A servo motor drives a robot's forearm shaft through a toothed belt, one to one. Design the motor's pulley. Distances are from the motor's flange face. The shaft is 19 mm across and 45 mm long, with a 6 mm key. The motor sits on a plate 25 mm thick with an 80 mm hole, and must come out backward through it with the pulley on. The belt, 15 mm wide, 5 mm pitch and 425 mm long, runs with its middle at 55.5 mm; the shafts are 102.5 mm apart. The other pulley guides the belt on the side away from the motor. Peak torque is 24 N m, top speed 5,500 rpm. Sixty a year.

Belt and distance fix the teeth: (425 − 2 × 102.5) / 5 = 44, which makes the rim 68.9 mm across. The belt runs beyond the shaft's tip, so the pulley is a long hub with its toothed rim at the far end. It is turned from C45 bar, 57 mm long.

A single flange, 76 mm across, stands on the motor's side. It guides the belt there and still passes the plate's 80 mm hole. The other end is open, so the grooves can be milled straight in from it.

The hub is 40 mm across and starts 7 mm from the motor's face. Its bore is ground to 19.02 mm for a close fit at speed, and the keyway is broached right through. At 24 N m the key's flank bears about 30 MPa. An M6 set screw, a quarter turn from the key, only stops the pulley from creeping along the shaft.

CAD program (CadQuery, mm):

```python
"""A4 motor pulley. The motor's flange face is at z = -215, and its shaft points to +z."""

import math
import cadquery as cq

LEAD_IN = 0.5
PUSH = 0.02  # keyed hubs and sockets on the motors' shafts
KEY_PROUD = 2.8
SHAFT, KEY = 19, 6  # IEC 60072 flange FF100, shaft 19 with key 6
BELT_PITCH = 5
PITCH_RISE = 0.57
GROOVE_W = 3.3
GROOVE_DEEP = 2.2
REAR_TEETH = 44
REAR_OD, REAR_FLANGE = REAR_TEETH * BELT_PITCH / math.pi - 2 * PITCH_RISE, 76
HUB_D, HUB_END, MOTOR_BORE = 40, -208, SHAFT + PUSH
z0, z1 = -168, -151  # A4_TEETH

hub_r, flange_r, rear_r, bore_r = HUB_D / 2, REAR_FLANGE / 2, REAR_OD / 2, MOTOR_BORE / 2

# (radius, z) along turned steps; every edge that stands out has a lead-in.
outside = [
    (hub_r - LEAD_IN, HUB_END),
    (hub_r, HUB_END + LEAD_IN),
    (hub_r, z0 - 2),
    (flange_r - LEAD_IN, z0 - 2),
    (flange_r, z0 - 2 + LEAD_IN),
    (flange_r, z0 - LEAD_IN),
    (flange_r - LEAD_IN, z0),
    (rear_r, z0),
    (rear_r, z1 - LEAD_IN),
    (rear_r - LEAD_IN, z1),
]
inside = [
    (bore_r + LEAD_IN, z1),
    (bore_r, z1 - LEAD_IN),
    (bore_r, HUB_END + LEAD_IN),
    (bore_r + LEAD_IN, HUB_END),
]
pulley = cq.Workplane("XZ").polyline(outside + inside).close().revolve(360, (0, 0), (0, 1))

# Broached through a hub, toward +x
keyway = cq.Workplane("XY", origin=(0, 0, HUB_END)).box(
    bore_r + KEY_PROUD, KEY, z1 - HUB_END, centered=(False, True, False)
)

# For a round-tooth belt; one lies toward +x.
grooves = (
    cq.Workplane("XY", origin=(0, 0, z0))
    .polarArray(rear_r, 0, 360, REAR_TEETH)
    .slot2D(2 * GROOVE_DEEP, GROOVE_W)
    .extrude(z1 - z0)
)

pulley_tap = cq.Workplane("XZ", origin=(0, hub_r, HUB_END + 8)).circle(6 / 2).extrude(12)

result = pulley.cut(keyway).cut(grooves).cut(pulley_tap)
```
